We need the sheet for a servo motor's rotor core, 29 mm long, that sits on a shaft and carries sixteen arc magnets in two rows of eight. The shaft's seat is 11.94 mm across, with a 3 mm wide keyway whose floor lies 4.8 mm from the axis. The core is bonded on. Each magnet spans 42°, has an inner radius of 12.5 mm and is 14.5 mm long; it must be placed by the core before its glue sets. The rear row has to stand 7.5° round from the front row, to cancel cogging. The rotor turns with the stator's field at up to 6,000 rpm. Volume is 20,000 rotors a year, and every extra press tool has to be justified.

The rotor turns with the field, so its flux hardly changes and a thicker, cheaper sheet will do: 0.5 mm M400-50A, 58 to a core. It is stamped in a progressive die from strip with bonding varnish.

The main choice is how to get the 7.5° offset without a second die. The key tab stands 3.75° off the centre of a pole. With 29 sheets one way up and 29 turned over, the two rows stand 7.5° apart on the same keyway.

The outside is 25 mm, to match the magnets. Eight ribs, 0.5 mm wide and 0.5 mm high, space them. The 3° between magnets is 0.65 mm at that radius, so each has a little play. The bore is 12 mm, which leaves 0.03 mm a side for the bond. The tab is 2.9 mm wide and stops 0.1 mm short of the keyway's floor, so it sets the angle and doesn't disturb the centring.

The model, in CadQuery:

```python
"""Rotor lamination."""

import cadquery as cq

POLES, SKEW = 8, 7.5
CORE_SHEET_T = 0.5
CORE_D = 25
CORE_BORE = 12
SPACER_RIB = 0.5
KEY_W, KEY_FLOOR, KEY_PLAY = 3, 4.8, 0.1

RIB_L = CORE_D / 4

result = (
    cq.Workplane("XY")
    .circle(CORE_D / 2)
    .circle(CORE_BORE / 2)
    .extrude(CORE_SHEET_T)
    .polarArray(CORE_D / 2 + SPACER_RIB - RIB_L / 2, 180 / POLES + SKEW / 2, 360, POLES)
    .rect(RIB_L, SPACER_RIB)
    .extrude(CORE_SHEET_T)
    .pushPoints([(0, KEY_FLOOR + 0.1 + 2 / 2)])
    .rect(KEY_W - KEY_PLAY, 2)
    .extrude(CORE_SHEET_T)
)
```
